Inside a robot's fork, two 5 mm leads, one above the other, roll on and off a drum that turns ±110° with the wrist. This part guides their free U and anchors the fixed end. The datum is the drum's axis on the cheek's outer face. The drum winds the leads at a mean radius of 30 mm, and its flanges have a radius of 32.5.

The leads come from behind, 38 mm above the axis. Two M4 threads lie 104 mm behind the axis, 41 mm above and below it and 22 mm under the face. Round the axis the cheek has an 86 mm bore, in which a bearing's loose outer ring lies 1.5 mm under the face; it may drift outwards 0.5 mm and no more. Free room is 47.5 mm above and below the axis and 15 mm over the face. Over the face, screw bosses of the sand-cast cover stand in it, 15.7 mm across: two 52 mm behind the axis, 51.2 mm above and below it, and two 28 mm ahead, 43 mm above and below. Moving bends must stay above 25 mm. 600 a year.

Turning the drum by 110° winds 30 × 1.92 = 58 mm of lead, so the U between drum and tray shifts by half of that, 29 mm each way. The tray is a flat trough long enough for this, ending 107 mm behind the axis. Its lower wall, 43 mm below the axis, would pass a boss of the cover by only 51.2 − 7.85 − 43 = 0.35 mm, which a sand casting can't be trusted to keep. So the wall's outside is relieved there by 1 mm over a length of 20 mm, centred 52 mm behind the axis. That makes the gap 1.35 mm; 1 mm of wall remains.

The leads first go round the tray's nose at R38, in a channel 4.8 mm wide that grips them. Then they turn back in a U of R34 and reach the drum. All bends are wider than the 25 mm allowed. A hole of radius 33 leaves the drum 0.5 mm of air.

Underneath, a thin ring enters the cheek's bore by 1 mm. It centres the tray and stops the bearing's outer ring after 0.5 mm. Two legs reach 22 mm down to the threads, and a tongue rests on the cheek in front.

Walls of 2 mm, a 1.5 mm floor and features on both faces suit sintered PA12, which needs no mould.

The model, in build123d:

```python
"""Lead tray."""

import math
from collections import namedtuple
from build123d import *

CLEARANCE = {3: 3.4, 4: 4.5, 5: 5.5, 6: 6.6, 8: 9, 10: 11}
FLEX_LEAD, LEAD_GRIP = 5, 0.2  # the two leads, rated for moving bends of five diameters; a channel that grips them is so much narrower
Hollow = namedtuple("Hollow", "od flange pcd screw body depth out_z length bore shaft out out_pcd out_screws in_d in_pcd")
J5_UNIT = Hollow(95, 8, 84, 4, 74, 25.5, 19, 51.5, 21, 26, 62, 46, 8, 34, 27.5)
CABLE_SIDE = -60
FORK_POCKET = 47.5
SLOT_HALF = 42
STUB_D = 68
J5_SEAL, BEARING, CHEEK_LIP = (STUB_D, 82, 7), (70, 86, 8), (J5_UNIT.body, 1)  # bore, outside, width; the lip's bore and thickness
SEAL_PLAY = 0.5  # on each side of the bearing's outer ring
SHELF_Y = -38
SHELF_SCREW_Z = 41
TRAY_SCREW_X = -104
WIND_R, WRAP_R, TRAY_FLOOR, TRAY_WALL, TRAY_PLAY = 30, 38, 1.5, 2, 0.5  # the leads' middle on the drum and round the nose
ROLL_END = -68
BOSS_X, RELIEF_LENGTH, RELIEF_DEPTH = -52, 20, 1  # the cover's boss beside the trough's lower wall, and the wall's relief there
TRAY_SCREWS = [(TRAY_SCREW_X, side * SHELF_SCREW_Z) for side in (-1, 1)]
UP = (Align.CENTER, Align.CENTER, Align.MIN)


def blends(points):
    """Each corner (x, y) or (x, y, radius) of a closed outline as the start, middle and end of its arc."""
    out = []
    for before, point, after in zip(points[-1:] + points[:-1], points, points[1:] + points[:1]):
        p, r = Vector(*point[:2]), point[2] if len(point) > 2 else 0
        u, v = (Vector(*before[:2]) - p).normalized(), (Vector(*after[:2]) - p).normalized()
        half = math.radians(u.get_angle(v)) / 2
        out.append((p + u * r / math.tan(half), p + (u + v).normalized() * (r / math.sin(half) - r), p + v * r / math.tan(half)) if r else (p, p, p))
    return out


def rim(points):
    arcs, edges = blends(list(points)), []
    for (start, middle, end), (following, _, _) in zip(arcs, arcs[1:] + arcs[:1]):
        if (end - start).length > 1e-6:
            edges.append(Edge.make_three_point_arc(start, middle, end))
        if (following - end).length > 1e-6:
            edges.append(Edge.make_line(end, following))
    return Wire(edges)


def region(points, plane=Plane.XY):
    face = Face(rim(points))
    return plane * (face if face.normal_at().Z > 0 else -face)


def rectangle(x0, x1, y0, y1, r=0):
    return [(x0, y0, r), (x1, y0, r), (x1, y1, r), (x0, y1, r)]


def both_sides(half):
    """An outline from its half above the x axis."""
    return [*half, *((x, -y, *r) for x, y, *r in half[::-1])]


def prism(points, plane, start, end):
    return Solid.extrude(region(points, plane.offset(start)), plane.z_dir * (end - start))


def turned(profile, plane=Plane.XY):
    """A solid of revolution about the plane's z from corners (radius, z) or (radius, z, blend)."""
    return plane * Solid.revolve(region(profile, Plane.XZ), 360, Axis.Z)


J5_SEAL_Y = -SLOT_HALF - CHEEK_LIP[1]
BEARING_Y = J5_SEAL_Y - J5_SEAL[2]  # the floor of the bearing's seat, which its outer ring doesn't touch
BEARING_END = CABLE_SIDE - BEARING_Y + SEAL_PLAY + BEARING[2]
LEADS_TOP, CHANNEL_HALF = TRAY_FLOOR + 2 * FLEX_LEAD, (FLEX_LEAD - LEAD_GRIP) / 2  # the two lie one on the other
DRUM_FLANGE_R = WIND_R + FLEX_LEAD / 2
ROLL_R = (WIND_R + WRAP_R) / 2

inner, outer, half = DRUM_FLANGE_R + TRAY_PLAY, WRAP_R + CHANNEL_HALF + TRAY_WALL, ROLL_R + FLEX_LEAD / 2 + TRAY_PLAY
top, leg, rear = LEADS_TOP + 1, CABLE_SIDE - SHELF_Y, ROLL_END - half
low, beam = inner - 2 * half, SHELF_SCREW_Z + 5
with BuildPart() as tray:
    extrude(region([(rear - TRAY_WALL, low - TRAY_WALL, half + TRAY_WALL), (0, low - TRAY_WALL), (0, inner + TRAY_WALL), (rear - TRAY_WALL, inner + TRAY_WALL, half + TRAY_WALL)]), top)
    extrude(region(both_sides([(ROLL_END + 4, outer), (outer, outer, outer)])), top)
    extrude(region(rectangle(0, FORK_POCKET - 1, -10, 10, 2)), TRAY_FLOOR)  # it rests on the cheek
    add(turned(rectangle(BEARING[1] / 2 - 3.5, BEARING[1] / 2 - 0.2, BEARING_END + SEAL_PLAY, 0.5)))  # pilot in the bearing's seat; it keeps the outer ring in
    extrude(region([(TRAY_SCREW_X, -beam), (ROLL_END, -beam), (ROLL_END, -WIND_R), (TRAY_SCREW_X, -10)]), TRAY_FLOOR)
    add(prism(rectangle(TRAY_SCREW_X, ROLL_END + 6, outer - 1, beam), Plane.XY, -8, TRAY_FLOOR))
    add(prism(rectangle(ROLL_END + 4, ROLL_END + 14, outer - TRAY_WALL, beam), Plane.XY, -8, 0))
    with Locations((0, 0, leg)), Locations(*TRAY_SCREWS):
        Cylinder(5, TRAY_FLOOR - leg, align=UP)
    add(prism([(rear, low, half), (0, low), (0, inner), (rear, inner, half)], Plane.XY, TRAY_FLOOR, top), mode=Mode.SUBTRACT)  # room for the U
    wrap = [prism(both_sides([(x, r), (r, r, r)]), Plane.XY, TRAY_FLOOR, top) for x, r in ((ROLL_END, WRAP_R + CHANNEL_HALF), (ROLL_END - 1, WRAP_R - CHANNEL_HALF))]
    add(wrap[0] - wrap[1], mode=Mode.SUBTRACT)  # channel that grips the leads
    add(prism(rectangle(BOSS_X - RELIEF_LENGTH / 2, BOSS_X + RELIEF_LENGTH / 2, low - TRAY_WALL - 1, low - TRAY_WALL + RELIEF_DEPTH), Plane.XY, 0, top), mode=Mode.SUBTRACT)  # relief for the cover's boss
    Hole(inner)
    with Locations((0, 0, TRAY_FLOOR)), Locations(*TRAY_SCREWS):
        CounterBoreHole(CLEARANCE[4] / 2, 3.8, TRAY_FLOOR)

result = tray.part
```
